- Pushes a toy boxer's arm with water pressure.
- Datum: the front face of its rubber cap, at rest, on the barrel's axis.
- Barrel: 7 mm bore, mouth at 22.5 mm. A plate there stops the piston after 10.5 mm of travel and has a window about 4 × 7 mm.
- The cap is 4 mm long. Its cavity takes a button 3.2 mm in diameter from 1.5 to 2.8 mm, and a 2.0 mm neck from there to its rear face.
- Crank pin: 3.07 mm diameter, across the axis at 33.7 mm, between faces 3.8 mm apart.
- The plate goes on last, over the piston's outer end.
- Thrust: 18 N in a hard punch.
- Wet, with silicone oil; 120,000 a year.

The mouth plate must pass over the finished piston, so everything outside the bore has to fit a 4 × 7 mm window. The eye is therefore flat: 6.4 mm across and 3.4 mm thick, which also leaves 0.2 mm on each side between the crank's faces. Its hole is 3.27 mm, free on the pin.

Inside the bore, two flanges of 6.8 mm guide the piston. The first backs up the cap at 4 mm. The second ends at 12 mm, so it meets the plate after 10.5 mm and serves as the stop.

Between flanges and eye runs a bar 3.2 mm thick, widening from 4.4 to 6.2 mm. Pockets in the wide part leave a 1.2 mm web and even walls; 18 N over its 12.6 mm² is 1.4 MPa. It is ABS, moulded lying down, so that the mould opens across the axis and flanges and button need no side core.

CAD program (CadQuery, mm):

```python
"""Arm piston."""

import math
import cadquery as cq

DRAFT = 1
PLAY = 0.2  # on the diameter of a pivot, and beside it
TIGHT = 0.07  # on the diameter of a pressed peg
LEAD = 0.3  # lead-in chamfer
PIN = 3
SLOPE = math.tan(math.radians(DRAFT))


def polar(centre, radius, angle):
    return centre[0] + radius * math.cos(math.radians(angle)), centre[1] + radius * math.sin(math.radians(angle))


def bearing(a, b):
    return math.degrees(math.atan2(b[1] - a[1], b[0] - a[0]))


def lying(*steps):
    """A stepped round that lies in the parting plane; steps are (from, to, diameter), and each shoulder is coned for draft."""
    sizes, points = [0, *[d for _, _, d in steps], 0], [(0, -steps[0][0])]
    for k, (start, end, d) in enumerate(steps):
        points += [(d / 2, -start - max(d - sizes[k], 0) * SLOPE), (d / 2, -end + max(d - sizes[k + 2], 0) * SLOPE)]
    points.append((0, -steps[-1][1]))
    return cq.Workplane("XY").polyline(points).close().revolve(360, (0, 0, 0), (0, 1, 0))


SLAVE_BORE = 7
SLAVE_DEPTH = 22.5
CAP = 4
FLANGE = 1.5
NECK, BUTTON = 1.2, 1.3  # lengths of the knob that a cap is stretched over


def piston_head(bore, guide):
    """The knob for the cap, the flange behind it, and a guide flange that ends guide mm from the cap's face."""
    neck, knob = CAP - NECK, 0.46 * bore
    head = lying((neck - BUTTON, neck, knob), (neck, CAP, knob - 1.2), (CAP, CAP + FLANGE, bore - PLAY))
    return head, lying((guide - FLANGE, guide, bore - PLAY))


CRANK = (9, -8)
TRUNNION = (46, 3.5)
PUNCH = 52
SLAVE_FLOOR = 5
SLAVE_REACH = math.dist(CRANK, TRUNNION)
SLAVE_STROKE = math.dist(polar((0, 0), math.hypot(*CRANK), bearing((0, 0), CRANK) - PUNCH), TRUNNION) - SLAVE_REACH


def make_slave_piston():
    eye, guide = SLAVE_REACH - SLAVE_FLOOR, SLAVE_DEPTH - SLAVE_STROKE
    head, guide_flange = piston_head(SLAVE_BORE, guide)

    # the narrow stem runs into the wide, flared end of the rod
    stem = (
        cq.Workplane("YZ")
        .polyline([(-guide - 9, -2.2), (-CAP - 0.6, -2.2), (-CAP - 0.6, 2.2), (-guide - 9, 2.2)])
        .close()
        .extrude(1.6, both=True, taper=DRAFT)
    )
    flare = (
        cq.Workplane("YZ")
        .polyline([
            (-eye, -3.1), (-guide - 12, -3.1), (-guide - 5, -2.05),
            (-guide - 5, 2.05), (-guide - 12, 3.1), (-eye, 3.1),
        ])
        .close()
        .extrude(1.6, both=True, taper=DRAFT)
    )

    # drafted round boss about the pivot
    rim = 1.7 - LEAD
    waist_radius = 3.2
    rim_radius = waist_radius - SLOPE * rim
    tip_radius = waist_radius - SLOPE * 1.7 - LEAD
    boss = (
        cq.Workplane("XY", origin=(0, -eye, 0))
        .polyline([
            (-1.7, 0), (-1.7, tip_radius), (-rim, rim_radius), (0, waist_radius),
            (rim, rim_radius), (1.7, tip_radius), (1.7, 0),
        ])
        .close()
        .revolve(360, (0, 0, 0), (1, 0, 0))
    )

    # pivot hole with a lead-in at each mouth
    r = (PIN + TIGHT + PLAY) / 2
    hole = (
        cq.Workplane("XY", origin=(0, -eye, 0))
        .polyline([(-1.7, 0), (-1.7, r + LEAD), (-rim, r), (rim, r), (1.7, r + LEAD), (1.7, 0)])
        .close()
        .revolve(360, (0, 0, 0), (1, 0, 0))
    )

    # drafted pocket in each side of the rod
    y0, y1 = -eye + 3.6, -guide - 12
    pocket = (
        cq.Workplane("ZY", origin=(1.7, (y0 + y1) / 2, 0))
        .rect(3.6, y1 - y0)
        .extrude(1.7 - 0.6, taper=DRAFT)
    )

    return (
        stem.union(flare)
        .union(head)
        .union(guide_flange)
        .union(boss)
        .cut(hole)
        .cut(pocket)
        .cut(pocket.mirror("YZ"))
    )


result = make_slave_piston()
```
